This upright joins the floor and top plates of a robot's cabinet at its front right corner and carries two door latches. Heights are from the floor plate's top, sideways sizes from the post's axis.
- Plates: 691 mm apart, one M5 screw through each on the axis.
- In front, a sheet and the compartments' rims: M4 screws at 23, 103, 243, 323, 368, 448, 588 and 668 mm.
- Behind, shelf tabs: M4 screws at 39 and 384 mm. Sheet and tabs are 20 mm apart.
- Latches on the right face: each is held by two M4 screws put in from the left, at 139.5 and 226.5 mm, and at 484.5 and 571.5 mm. A latch stands 34 mm out; the cabinet's skin is 41.5 mm from the axis.
- Load: 300 N forwards on one latch, at worst 509.5 mm up.
- Dry, indoors; 200 a year.

The latches fix the width. They need 34 of the 41.5 mm between axis and skin, so half the post may be 7.5 mm at most. A 12 mm bar leaves 1.5 mm of air; a 20 mm one would push the latches into the skin. The depth of 20 mm fills the space between front sheet and shelf tabs.

Taken as a beam on its two ends, the post sees up to 40 N m from the upper latch. At the front thread 448 mm up, where the section is weakened, that gives about 60 MPa, well inside what 6061-T6 bears.

Solid flat bar also offers full threads anywhere, which a slotted profile this narrow couldn't. It is sawn to 691 mm, then drilled and tapped in one jig: M5 15 mm deep in the ends, M4 8 mm deep front and back. The latches' screws pass through plain 4.5 mm holes, so they can be undone from the compartments' side, once the compartment's steel liner is pulled out at the front.

The part in FreeCAD (millimetres):

```python
"""Latch post. The latches' screws pass through it from the compartments' side."""

import FreeCAD as App
import Part
from FreeCAD import Vector


def four(x, y):
    """Four places, symmetric about both axes."""
    return [(i * x, j * y) for j in (-1, 1) for i in (-1, 1)]


CLEAR = {2: 2.4, 3: 3.4, 4: 4.5, 5: 5.5, 6: 6.6, 8: 9, 10: 10.5}
FLOOR_Z = 250
TOP_Z = 941
FRAME_Y = -228
FRAME_T = 2
PROFILE = 20
UPRIGHT_THREAD = 15
UPRIGHT_FRONT_Y = FRAME_Y + FRAME_T + PROFILE / 2
FRONT_SCREW_X, FRAME_SCREW_Z, LINER_SCREW_Z = 207, 150, 70  # into both front posts, about each door's middle
LATCH_POST_XY, LATCH_POST_W = (FRONT_SCREW_X, UPRIGHT_FRONT_Y), 12
UPRIGHT_L = TOP_Z - FLOOR_Z
PANEL_THREAD = 8
SHELF_SCREW = 17
LINER_H = 302
DOOR_PITCH = 345
DOOR_Z = [423 + k * DOOR_PITCH for k in range(2)]  # middle of each door
SHELF_Z = [z - LINER_H / 2 for z in DOOR_Z]
LATCH_Z = -8.5
LATCH_SCREW_Z = (-25, 62)
X, Y, Z = Vector(1, 0, 0), Vector(0, 1, 0), Vector(0, 0, 1)


def shifted(origin, points):
    return [(origin[0] + x, origin[1] + y) for x, y in points]


# Each place is a point on the surface and the normal there
UPRIGHT_ENDS = [(Vector(0, 0, UPRIGHT_L), Z), (Vector(0, 0, 0), -Z)]
BEZEL_HOLES = four(FRONT_SCREW_X, LINER_SCREW_Z)
FRAME_FIXINGS, LINER_FIXINGS = ([xz for z in DOOR_Z for xz in shifted((0, z), holes)] for holes in (four(FRONT_SCREW_X, FRAME_SCREW_Z), BEZEL_HOLES))
SHELF_FIXINGS = [(s * FRONT_SCREW_X, z + SHELF_SCREW) for z in SHELF_Z for s in (-1, 1)]


def on_post(post_xy, way, points):
    """Places on the front or the back of a front post, for those of the points (x, z) that lie on it."""
    return [(way * (PROFILE / 2) + Vector(x - post_xy[0], 0, z - FLOOR_Z), way) for x, z in points if x * post_xy[0] > 0]


def panel_holes(post_xy):
    return on_post(post_xy, -Y, FRAME_FIXINGS + LINER_FIXINGS) + on_post(post_xy, Y, SHELF_FIXINGS)


POST_LATCH_HOLES = [(Vector(-LATCH_POST_W / 2, 0, z + LATCH_Z + rise - FLOOR_Z), -X) for z in DOOR_Z for rise in LATCH_SCREW_Z]

post = Part.makeBox(LATCH_POST_W, PROFILE, UPRIGHT_L, Vector(-LATCH_POST_W / 2, -PROFILE / 2, 0))
for places, d, depth in ((UPRIGHT_ENDS, 5, UPRIGHT_THREAD), (panel_holes(LATCH_POST_XY), 4, PANEL_THREAD), (POST_LATCH_HOLES, CLEAR[4], LATCH_POST_W)):
    post = post.cut([Part.makeCylinder(d / 2, depth, point, -normal) for point, normal in places])

result = post
Part.show(result)
```
